Under each motor of a small quadcopter, something must close the pod, serve as the landing foot and let a lamp shine down. Measure from the propeller axis at ground level. The pod's lower edge is 6.4 mm up from its tip to 2 mm inboard, climbs to 10.8 mm at 6.3 mm inboard, then rises gently to 12.1 mm at 27 mm inboard. The pod reaches 13.5 mm outboard and is 22 mm wide. Bosses for 1.4 mm thread-forming screws, driven from below, lie 7.8 mm outboard and 22.6 mm inboard. The lamp board is 8.4 x 11.2 x 0.8 mm, with two 1.3 mm holes 3.8 mm to each side of the axis, and must stay below the pod's edge. The motor needs air. In a 1 m fall one foot may take the whole 1.5 J. Yearly need: 400,000, for dry outdoor use.

The foot has to take knocks and pass light, which points to smoked polycarbonate, moulded with 1.1 mm walls.

The body is deep only where it must reach the ground. A flat sole runs from 4.9 mm outboard to 3.1 mm inboard, and from there the underside climbs steeply to a shallow heel. Both screw heads sit in wells, at 5.2 and 10.8 mm up, so they never touch the ground.

Two posts carry the lamp board 5.4 mm up, and 1.2 mm pegs on them enter its holes with 0.1 mm of play, so glue holds it down. The board's upper face is then at 6.2 mm, just under the pod's edge. Vents in the slope and the shallow part let air reach the motor.

The mould parts along the stepped rim. The vents' pins end on the core's sloping face, so no slides are needed, and the gate is on the sole.

The model, in build123d:

```python
"""Pod cover."""

import math
from functools import cache
from build123d import *

DRAFT, LEAD_IN = 1.0, 0.3
POD_SIDE = [(13.5, 2.2), (10.4, 5.7), (3.6, 9.7), (-3, 10.9), (-10.4, 10.1), (-20.5, 6.2)]
POD_HEEL = -21.6
POD_EDGE = [(16, 6.4), (-2, 6.4), (-6.3, 10.8), (-8, 11.1), (-27, 12.1)]  # where the cover meets the pod
HEEL_SCREW_X = -22.6
HEEL_SEAT = 10.8
TIP_SCREW_X, TIP_SEAT = 7.8, 5.2
COVER_UNDER = [(12.2, 5.7), (4.9, 0), (-3.1, 0), (-7.8, 8.6), (-22, 10)]
COVER_SOLE = [(9.5, 1.3), (7.4, 2.5), (2.8, 4.2), (-3, 5.2), (-9.5, 5.2), (-17, 3.6)]
COVER_WALL = 1.1
COVER_VENTS = [([(-6, 0.9), (-8.8, 0.9), (-8.4, 5), (-6.2, 4.2)], 10.1), ([(-10.4, 0.9), (-16.6, 0.9), (-16.6, 3.8), (-10.4, 5)], 10.9)]  # one side: outline, top
LAMP_Z = 5.4
LAMP_PEG_Y = 3.8
LAMP_PEG_D = 1.2
SMALL = (1.4, 2.7, 1.16, 1.1, 1.6)


def inset(points, by):
    """An anticlockwise polygon with its sides moved inward, all alike or each by its own distance."""
    by = by if isinstance(by, list) else [by] * len(points)
    normals = [((a[1] - b[1]) / math.dist(a, b), (b[0] - a[0]) / math.dist(a, b)) for a, b in zip(points, points[1:] + points[:1])]
    moved = []
    for k, (x, y) in enumerate(points):
        (ax, ay), (bx, b_y), p, q = normals[k - 1], normals[k], by[k - 1], by[k]
        turn = ax * b_y - ay * bx
        moved.append((x + ax * p, y + ay * p) if abs(turn) < 1e-6 else (x + (p * b_y - q * ay) / turn, y + (ax * q - bx * p) / turn))
    return moved


def anticlockwise(points):
    return list(points) if sum(a[0] * b[1] - a[1] * b[0] for a, b in zip(points, [*points[1:], points[0]])) > 0 else list(points)[::-1]


def oblong(x0, x1, y0, y1):
    return [(x0, y0), (x1, y0), (x1, y1), (x0, y1)]


def contour(points, z, runs):
    """A level outline; runs says how many steps each line or spline takes."""
    ring, edges, k = [Vector(x, y, z) for x, y in [*points, points[0]]], [], 0
    for run in runs:
        edges.append(Edge.make_line(ring[k], ring[k + 1]) if run == 1 else Edge.make_spline(ring[k:k + run + 1]))
        k += run
    return Wire(edges)


def block(points, z0, z1, draft=DRAFT, runs=None):
    """A prism that has this outline at z0 and narrows toward z1 by the draft."""
    points = anticlockwise(points)
    ends = ((points, z0), (inset(points, abs(z1 - z0) * math.tan(math.radians(draft))), z1))
    return Solid.make_loft([contour(p, z, runs or [1] * len(points)) for p, z in ends], ruled=True)


def post(x, y, d, z0, z1, draft=0.6):
    """A round boss or core pin, d across at its free end z0, that widens toward its root z1."""
    root = d / 2 + abs(z1 - z0) * math.tan(math.radians(draft))
    plane = Plane((x, y, z0), x_dir=(0.6, 0.8, 0), z_dir=(0, 0, z1 - z0))
    return Solid.make_cone(d / 2, root, abs(z1 - z0), plane) if draft else Solid.make_cylinder(d / 2, abs(z1 - z0), plane)


def peg(x, y, d, tip, root):
    """A straight pin with a lead-in at its tip."""
    neck = tip + math.copysign(LEAD_IN, root - tip)
    return post(x, y, d - 2 * LEAD_IN, tip, neck, 45) + post(x, y, d, neck, root, 0)


def across(profile, half, axis="y"):
    """A side profile drawn through, half to each side along x or y."""
    corners = [(a, -half, z) if axis == "y" else (-half, a, z) for a, z in profile]
    return Solid.extrude(Face(Wire.make_polygon(corners)), (0, 2 * half, 0) if axis == "y" else (2 * half, 0, 0))


def pod_contour(z, by, heel=1.0):
    """The pod's outline moved in by this much; its heel, toward the arm, moves heel times as far."""
    ring = [*POD_SIDE, (POD_HEEL, 0), *[(x, -y) for x, y in POD_SIDE[::-1]]]
    return contour(inset(ring, [by] * 5 + [by * heel] * 2 + [by] * 6), z, [5, 2, 5, 1])


def under_edge(drop=0.0):
    """All that lies below the line where pod and cover meet."""
    return across([*[(x, z - drop) for x, z in POD_EDGE], (POD_EDGE[-1][0], -2), (POD_EDGE[0][0], -2)], 15)


def bar(x0, x1, y0, y1, free, root, draft=0.6):
    """A rib or core blade that has this outline at its free end and widens toward its root."""
    return block(oblong(x0, x1, y0, y1), free, root, -draft)


def cover_wall(wall=0.0):
    """The cover's faceted body; with wall, the room inside it."""
    sole = [*COVER_SOLE, (COVER_SOLE[-1][0] - 0.8, 0), *[(x, -y) for x, y in COVER_SOLE[::-1]]]
    sides = Solid.make_loft([contour(inset(sole, 1.3 * wall), -0.5, [5, 2, 5, 1]), pod_contour(6.4, 1.2 + 1.2 * wall), pod_contour(14, 0.1 + 1.1 * wall)], ruled=True)
    side_view = anticlockwise([*COVER_UNDER, (COVER_UNDER[-1][0], 13.5), (15, 13.5), (15, 7.9)])
    return sides & across(inset(side_view, wall), 15)


@cache
def cover_skin():
    with BuildPart() as skin:
        add(cover_wall())
        add(post(HEEL_SCREW_X, 0, 5, HEEL_SEAT - 1, 13, 3))
        add(under_edge(), mode=Mode.INTERSECT)
        for x, seat in ((HEEL_SCREW_X, HEEL_SEAT), (TIP_SCREW_X, TIP_SEAT)):
            add([post(x, 0, 3, seat, seat - 6), post(x, 0, SMALL[4], seat + 2, seat - 1, 0)], mode=Mode.SUBTRACT)
        add([block([(x, side * y) for x, y in vent], top, 0, -DRAFT) for vent, top in COVER_VENTS for side in (1, -1)], mode=Mode.SUBTRACT)
    return skin.part


@cache
def cover_hollow():
    with BuildPart() as hollow:
        add(cover_wall(COVER_WALL))
        add([post(TIP_SCREW_X, 0, 5, 7, 0), post(HEEL_SCREW_X, 0, 5.2, 13, 9), bar(TIP_SCREW_X, 14, -2.3, 2.3, 7, 0)], mode=Mode.SUBTRACT)
        for y in (LAMP_PEG_Y, -LAMP_PEG_Y):
            add([post(0, y, 2.4, LAMP_Z, 0), peg(0, y, LAMP_PEG_D, POD_EDGE[0][1] - 0.05, 3)], mode=Mode.SUBTRACT)
    return hollow.part


with BuildPart() as cover:
    add(cover_skin())
    add(cover_hollow(), mode=Mode.SUBTRACT)

result = cover.part
```
